The left palm of a greeting robot holds five finger drives and takes 0.5 kg. From the middle of the wrist flange (four M3 on an 18 mm circle), four fingers, 15 mm wide and 18 mm apart, pivot 73 mm down and 2 mm toward the palm side. Three 2 mm rods run across all four: the pivot; a link anchor, 4.6 mm further to the palm side and 3.9 mm higher; and the servos' tails, 3 mm toward the back and 40 mm higher. Each servo is 18 x 10 x 30 mm, starts 13 mm above the pivot and loads it with up to 150 N. The thumb repeats this, turned 90°, with its pivot 46 mm down, 21.5 mm to the palm side and 44 mm from the middle. A lead enters 21.5 mm toward the little finger. A 48 mm square lid closes the back. 25 a year.

Five pockets, crossing pin holes and a rounded outside make this a piece for sintered nylon: at 25 a year, one print replaces a moulded and screwed assembly.

Each finger has a 15.6 mm slot with its servo's pocket above, 0.2 mm clear at the servo's sides. Between fingers 2.4 mm walls remain. If two neighbours each put half of 150 N on one wall, the 2 mm rod presses with 150 / (2.4 x 2) = 31 MPa, which nylon still stands. The rod holes are 1.95 mm for a tight fit and stay closed on the thumb's side, so each rod has an end to stop against. Sintering alone can miss this size by 0.2 mm or more, so the print file gets 1.5 mm holes, which are then drilled and reamed to 1.95 mm. Their closed ends lie up to 77 mm in from the little finger's side, so this takes an extra-long drill and reamer: stock ones of this size are only about 50 mm long.

A common room above the pockets joins the servo leads, and the lid's opening gives access to it. The wrist screws go into M3 inserts, since they are undone in service. The pivots are masked when the palm is painted.

The model, in CadQuery:

```python
"""Left palm."""

import math
import cadquery as cq

SEAM = 0.2  # gap around the lid
PALM_ROWS = [(-80, -9.5, 5.5, -38.5, 38.5, 7), (-68, -11, 10, -39, 39, 6), (-52, -12, 16, -40, 40, 5), (-20, -12, 14.5, -39, 39, 5), (0, -12, 13, -28, 28, 4)]
THENAR_ROWS = [(-53, -32, -11, -53, -35, 7), (-40, -32, -9, -58, -33, 7), (-30, -30.5, -6, -60, -29, 6), (-10, -29.5, -4, -60, -22, 6), (1, -29.5, -4, -60, -20, 6)]
FINGER_W = 15
FINGER_PITCH = 18
KNUCKLE = -2, -73  # x, z
THUMB_ROOT = -21.5, -44, -46
PILOT = {2.2: 1.8, 2.9: 2.3, 3.9: 3.1}  # for thread-forming screws in nylon
WRIST_FLANGE = 18
PIN_HOLE = 1.95
CRANK_R, CRANK_ANGLE = 6, 40
FINGER_SERVO = (-6, 12), (-5, 5), (13, 43)
KNUCKLE_ROD_Y = -37.5
THUMB_PIN_X = 10, 10, 12  # how deep each goes, from the thumb
LID_X, PALM_LEAD_Y = 10.2, 21.5
FAR = 400
ALL = (-FAR, FAR)


def cos(degrees):
    return math.cos(math.radians(degrees))


def sin(degrees):
    return math.sin(math.radians(degrees))


def both(half, middle=0):
    return middle - half, middle + half


def block(x, y, z):
    """A box between three pairs of coordinates."""
    center = (sum(x) / 2, sum(y) / 2, sum(z) / 2)
    return cq.Workplane("XY", origin=center).box(x[1] - x[0], y[1] - y[0], z[1] - z[0])


def oval(z, x0, x1, y0, y1, n, mid):
    """A level section, widest at y = mid. n: 2 an ellipse, 3 full, 6 nearly square."""
    x, half, edges = (x0 + x1) / 2, (x1 - x0) / 2, []
    for deep in (y1 - mid, y0 - mid):
        turns = [k * math.pi / 200 for k in range(201)]
        fine = [cq.Vector(x + half * math.copysign(abs(math.cos(t)) ** (2 / n), math.cos(t)), mid + deep * (math.sin(t) ** (2 / n) if 0 < k < 200 else 0), z) for k, t in enumerate(turns)]
        run = [0]
        for a, b in zip(fine, fine[1:]):
            run.append(run[-1] + (b - a).Length)
        points = [fine[0]]
        for k in range(1, 12):
            s = run[-1] * k / 12
            i = sum(r <= s for r in run) - 1
            points.append(fine[i] + (fine[i + 1] - fine[i]) * ((s - run[i]) / (run[i + 1] - run[i])))
        points.append(fine[-1])
        ways = [cq.Vector(0, way * deep, 0).normalized() * (run[-1] / 12) for way in (1, -1)]
        edges.append(cq.Edge.makeSpline(points, tangents=ways, parameters=list(range(13)), scale=False))
    return cq.Wire.assembleEdges(edges)


def closing(row, depth):
    """Rows that close the bottom over depth, flat with an edge of that radius."""
    z, x0, x1, y0, y1, n, mid = row
    out = []
    for f in (0.12, 0.2, 0.3, 0.4, 0.5, 0.6, 0.7, 0.8, 0.87, 0.93, 0.97, 0.99, 1):
        edge = depth * (1 - f)
        out.append((z + depth * (1 - math.sqrt(1 - f * f)), x0 + edge, x1 - edge, y0 + edge, y1 - edge, n, mid))
    return out


def even(rows):
    """Rows at even steps, on curves that pass through the given ones and never overshoot them."""
    steps = [math.hypot(b[0] - a[0], max(abs(v - u) for u, v in zip(a[1:5], b[1:5]))) for a, b in zip(rows, rows[1:])]
    rates = [[(v - u) / h for u, v in zip(a, b)] for a, b, h in zip(rows, rows[1:], steps)]
    slopes = [rates[0], *([2 * p * q / (p + q) if p * q > 0 else 0 for p, q in zip(a, b)] for a, b in zip(rates, rates[1:])), rates[-1]]
    out, count = [], min(max(round(sum(steps) / 10), 12), 32)
    for i in range(count):
        s, k = i * sum(steps) / (count - 1), 0
        while k < len(steps) - 1 and s > steps[k]:
            s, k = s - steps[k], k + 1
        t, h = s / steps[k], steps[k]
        out.append([(1 + 2 * t) * (1 - t) ** 2 * a + t * (1 - t) ** 2 * h * p + t * t * (3 - 2 * t) * b + t * t * (t - 1) * h * q for a, b, p, q in zip(rows[k], rows[k + 1], slopes[k], slopes[k + 1])])
    return out


def body(rows, bottom):
    """A smooth upright solid through rows, its lower edge rounded over the depth bottom."""
    first, *rest = [(*r, (r[3] + r[4]) / 2) for r in rows]
    return cq.Workplane(obj=cq.Solid.makeLoft([oval(*r) for r in even(closing(first, bottom) + rest)]))


LID_SCREWS = [(-FINGER_PITCH, -45), (FINGER_PITCH, -45)]
FINGERS_Y = [(k - 1.5) * FINGER_PITCH for k in range(4)]
ANCHOR = -CRANK_R * cos(CRANK_ANGLE), CRANK_R * sin(CRANK_ANGLE)  # the link's pin in the palm
TAIL_PIN = sum(FINGER_SERVO[0]) / 2, FINGER_SERVO[2][1] - 3
THUMB_PINS = [(-x, z) for x, z in ((0, 0), ANCHOR, TAIL_PIN)]


def lid_region(play):
    side = 48 + 2 * play
    return cq.Workplane("YZ", origin=(LID_X, 0, -32)).rect(side, side).extrude(FAR).edges("|X").fillet(4)


def make_left_palm():
    (x0, x1), (y0, y1), (z0, z1) = FINGER_SERVO
    kx, kz = KNUCKLE
    tx, ty, tz = THUMB_ROOT
    palm = body(PALM_ROWS, 4).union(body(THENAR_ROWS, 4))
    for y in FINGERS_Y:  # a slot for each finger, and above it a pocket for its servo
        palm = palm.cut(block((kx - 11, FAR), both(FINGER_W / 2 + 0.3, y), (-FAR, kz + z0)))
        palm = palm.cut(block((kx + x0 - 0.2, kx + x1 + 0.2), (y + y0 - 0.2, y + y1 + 0.2), (kz, kz + z1 + 2)))
    palm = palm.cut(block(both(FINGER_W / 2 + 0.3, tx), ALL, (-FAR, tz + z0)))
    palm = palm.cut(block((tx + y0 - 0.2, tx + y1 + 0.2), (ty - x1 - 0.2, ty - x0 + 0.2), (tz, tz + z1 + 0.2)))
    leads = (
        cq.Workplane("YZ", origin=(kx + x0 - 0.2, 0, 0))
        .polyline([(-20, -6), (20, -6), (32, -20), (32, kz + z1 + 1), (-32, kz + z1 + 1), (-32, -20)])
        .close()
        .extrude(LID_X - (kx + x0 - 0.2))
    )
    palm = palm.cut(leads)  # room for the leads
    palm = palm.cut(cq.Workplane("XY", origin=(-12, -35, -25)).slot2D(26, 5, 40).extrude(5))
    palm = palm.cut(lid_region(SEAM))
    palm = palm.cut(
        cq.Workplane("XZ", origin=(kx, KNUCKLE_ROD_Y, kz))
        .pushPoints([(0, 0), ANCHOR, TAIL_PIN])
        .circle(PIN_HOLE / 2)
        .extrude(-FAR)
    )
    for point, deep in zip(THUMB_PINS, THUMB_PIN_X):
        palm = palm.cut(cq.Workplane("YZ", origin=(tx + deep, ty, tz)).pushPoints([point]).circle(PIN_HOLE / 2).extrude(-FAR))
    palm = palm.cut(cq.Workplane("YZ", origin=(LID_X - 8, 0, 0)).pushPoints(LID_SCREWS).circle(PILOT[2.2] / 2).extrude(FAR))
    palm = palm.cut(cq.Workplane("XY").polarArray(WRIST_FLANGE / 2, 45, 360, 4).circle(2).extrude(-8))  # M3 inserts
    palm = palm.cut(cq.Workplane("XY").center(0, PALM_LEAD_Y).circle(3).extrude(-12))
    return palm


result = make_left_palm()
```
